The job: close the rear of a servo motor over its encoder and hold the encoder cable's entry. z = 0 is the face that meets the spacer, y is up.

The spacer's bore is 53, as moulded, and the joint is IP67. M2.5 x 25 screws go forward at x, y = (±27, 10.5) and (±10.5, -27), and must reach z = -19.5. The outline ahead is a 60 square with free corners beyond 20.

Inside, a 46 mm board has its rear face at z = 0.1. Its plug and a loop of cores reach z = 16.3.

On top, a lid 39 wide and 14.7 long is centred at z = 13.15, on a seat at y = 26.2 with a flat gasket. Its screws: M2, 3.2 deep, at x = ±14, z = 8.95; M2.5, 4.6 deep, at x = ±17, z = 17.95. The cable enters at x = -2.8, z = 11.95. Its crimped flange, 14 x 8.4 x 0.5, must be trapped with its underside 1.1 below the seat.

End before z = 35. 50,000 a year.

A closed box with threads and a sealing seat suits a die casting in A380. Only the spigot is turned, and the lid's seat, nest and window are milled.

The plate is 5.5 mm thick: a 25 mm screw under its head then ends at z = -19.5. The box behind it is 39 mm wide at the plate, as the lid is, narrows to 38.4 mm with its draft, and ends at z = 20.5. With a 2 mm rear wall that leaves 2.2 mm over the core loop.

Inside, the room's upper side follows a 23.8 mm radius under the flat seat. Apart from the cable's nest, the roof is 2.5 to 3 mm thick in the middle and thickens toward the sides, where the lid's screws need depth, so their holes stay blind and need no seal.

A nest of 14.4 x 8.8 mm, 1.1 mm deep, takes the cable's flange. The window inside it is 10.4 mm wide, which leaves a ledge at each end to carry the flange. The spigot is 52.75 mm, loose enough for a moulded bore, and its O-ring does the centring.

CAD program (CadQuery, mm):

```python
"""Encoder cover."""

import math
import cadquery as cq

SIDE = 60
CHANNEL_AT, CHANNEL_R, EDGE_R = 20, 4.5, 1.5  # corner channels, room for the M5 mounting screws
FLANGE_T, FRAME_L, BRACKET_T, SPACER_L, COVER_T, COVER_L = 8.5, 66, 3.5, 11.5, 5.5, 20.5
BRACKET_AT = FLANGE_T + FRAME_L
SPACER_AT = BRACKET_AT + BRACKET_T
COVER_AT = SPACER_AT + SPACER_L
LEAD_IN = 0.3
SPIGOT_L = 2.7
GROOVE_W = 1.5
OUTSIDE_DRAFT = 1.5
INSIDE_DRAFT = 4
BLEND = 0.5  # inside corners of castings and mouldings
PITCH = {2: 0.4, 2.5: 0.45, 3: 0.5, 5: 0.8, 10: 0.75}
CLEAR = {2: 2.4, 2.5: 2.9, 3: 3.4, 5: 5.5}
COVER_SCREW_X = 27
COVER_SCREW_Y = 10.5
COVER_SPOTS = [(-COVER_SCREW_X, COVER_SCREW_Y), (COVER_SCREW_X, COVER_SCREW_Y),
               (COVER_SCREW_Y, -COVER_SCREW_X), (-COVER_SCREW_Y, -COVER_SCREW_X)]
REAR_BORE = 53
LOOSE_SPIGOT_D, LOOSE_GROOVE_DEPTH = 52.75, 0.7  # in the spacer's moulded bore
BOX_W, BOX_TOP, BOX_EDGE, COVER_WALL, BOX_DRAFT = 39, 26.2, 1, 2, 1.2
COVER_BORE, BOX_ROOM_R, BOX_ROOM_DRAFT = 49, 23.8, 2.2
WINDOW_W, WINDOW_L, WINDOW_R, NEST_W = 10.4, 8.8, 2.5, 14.4  # the ferrule's flange lies in a nest round the window
LID_L = 14.7
LID_GAP = 0.8
LID_AT = COVER_AT + COVER_L - LID_L / 2
GROMMET_X = 2.8
GROMMET_Y = -1.2
GROMMET_LIP = 1.4
SUNK_SPOTS = [(x, -4.2) for x in (-14, 14)]
PAN_SPOTS = [(x, 4.8) for x in (-17, 17)]
SUNK_THREAD = 3.8
SUNK_DRILLED = 4.8
PAN_THREAD, PAN_DRILLED = 5.4, 6.2
FERRULE_T = 0.5
NEST_DEPTH = GROMMET_LIP + FERRULE_T - LID_GAP


def tan(degrees):
    return math.tan(math.radians(degrees))


def turned(*points):
    """A round piece, from the (radius, z) corners of its half section."""
    return cq.Workplane("XZ").polyline(points).close().revolve(360, (0, 0), (0, 1))


def body_outline():
    """The square with its four corner channels."""
    inner = CHANNEL_AT + 1
    return (
        cq.Sketch()
        .rect(SIDE, 2 * CHANNEL_AT)
        .rect(2 * CHANNEL_AT, SIDE)
        .clean()
        .reset()
        .vertices(cq.selectors.BoxSelector((-inner, -inner, -1), (inner, inner, 1)))
        .fillet(CHANNEL_R)
        .reset()
        .vertices("<X or >X or <Y or >Y")
        .fillet(EDGE_R)
        .reset()
    )


def on_plate(boss, bottom, top):
    """A boss blended into a plate that is still to be trimmed."""
    return (
        cq.Workplane("XY", origin=(0, 0, bottom))
        .box(2 * SIDE, 2 * SIDE, top - bottom, centered=(True, True, False))
        .union(boss)
        .edges(cq.selectors.BoxSelector((-SIDE / 2, -SIDE / 2, top - 0.01), (SIDE / 2, SIDE / 2, top + 0.01)))
        .fillet(BLEND)
    )


def tapped(d, thread, drilled, point=140):
    """A blind tapped hole that runs from the origin to -Z."""
    core = (d - PITCH[d]) / 2
    return turned((0, 0), (d / 2, 0), (d / 2, -thread), (core, -thread), (core, -drilled),
                  (0, -drilled - core * tan(90 - point / 2)))


def spigot(d, bore, z, way, depth):
    """Corners of a spigot with its O-ring groove, from the face at z outward; way is +1 or -1 along Z."""
    root, end = bore / 2 - depth, z + way * SPIGOT_L
    return [(root, z), (root, z + way * GROOVE_W), (d / 2, z + way * GROOVE_W), (d / 2, end - way * LEAD_IN), (d / 2 - LEAD_IN, end)]


COVER_SPIGOT = spigot(LOOSE_SPIGOT_D, REAR_BORE, 0, -1, LOOSE_GROOVE_DEPTH)
COVER_TOP = cq.Plane(origin=(0, BOX_TOP, LID_AT - COVER_AT), xDir=(-1, 0, 0), normal=(0, 1, 0))
WINDOW_DEPTH, BOX_STOCK = 6, 0.7


def cover_body(front):
    """Plate and box, before the lid's seat is cut."""
    r, top = BOX_W / 2, BOX_TOP + BOX_STOCK
    # Flat above
    box = (
        cq.Workplane("XY", origin=(0, 0, COVER_T))
        .moveTo(-r, top)
        .lineTo(-r, 0)
        .threePointArc((0, -r), (r, 0))
        .lineTo(r, top)
        .close()
        .extrude(COVER_L - COVER_T, taper=BOX_DRAFT)
        .faces(">Z")
        .edges("not >Y")
        .fillet(BOX_EDGE)
    )
    body = (
        cq.Workplane("XY", origin=(0, 0, front))
        .placeSketch(body_outline())
        .extrude(COVER_L - front, taper=OUTSIDE_DRAFT)
    )
    return on_plate(box, front, COVER_T).intersect(body)


def cover_room():
    floor = COVER_T - COVER_WALL
    r = BOX_W / 2 - COVER_WALL
    corner = math.sqrt(BOX_ROOM_R**2 - r**2)
    outline = (
        cq.Sketch()
        .segment((-r, corner), (-r, 0))
        .arc((-r, 0), (0, -r), (r, 0))
        .segment((r, 0), (r, corner))
        .arc((r, corner), (0, BOX_ROOM_R), (-r, corner))
        .assemble()
        .reset()
        .vertices(">Y")
        .fillet(4)
        .reset()
    )
    room = (
        cq.Workplane("XY", origin=(0, 0, floor))
        .placeSketch(outline)
        .extrude(COVER_L - COVER_WALL - floor, taper=BOX_ROOM_DRAFT)
        .faces(">Z")
        .edges()
        .fillet(1)
    )
    bore = (
        cq.Workplane("XY", origin=(0, 0, -SPIGOT_L))
        .circle(COVER_BORE / 2)
        .extrude(SPIGOT_L + floor, taper=INSIDE_DRAFT)
    )
    return room.union(bore)


def in_top(hole, spots):
    """Copies of a hole, sunk into the box's flat top."""
    return (
        cq.Workplane(COVER_TOP)
        .pushPoints(spots)
        .eachpoint(lambda loc: hole.val().moved(loc), useLocalCoordinates=True)
    )


cover = (
    cover_body(0)
    .cut(
        cq.Workplane("XY")
        .box(SIDE, SIDE, COVER_L, centered=(True, False, False))
        .translate((0, BOX_TOP, COVER_T))
    )
    .union(turned((0, 0), *COVER_SPIGOT, (0, -SPIGOT_L)))
    .cut(cover_room())
    .cut(cq.Workplane("XY").pushPoints(COVER_SPOTS).circle(CLEAR[2.5] / 2).extrude(COVER_L))
)

for width, depth in ((NEST_W, NEST_DEPTH), (WINDOW_W, WINDOW_DEPTH)):
    cover = cover.cut(
        cq.Workplane(COVER_TOP)
        .center(GROMMET_X, GROMMET_Y)
        .rect(width, WINDOW_L)
        .extrude(-depth)
        .edges("|Y")
        .fillet(WINDOW_R)
    )

cover = cover.cut(in_top(tapped(2, SUNK_THREAD, SUNK_DRILLED), SUNK_SPOTS))
cover = cover.cut(in_top(tapped(2.5, PAN_THREAD, PAN_DRILLED), PAN_SPOTS))

result = cover
```
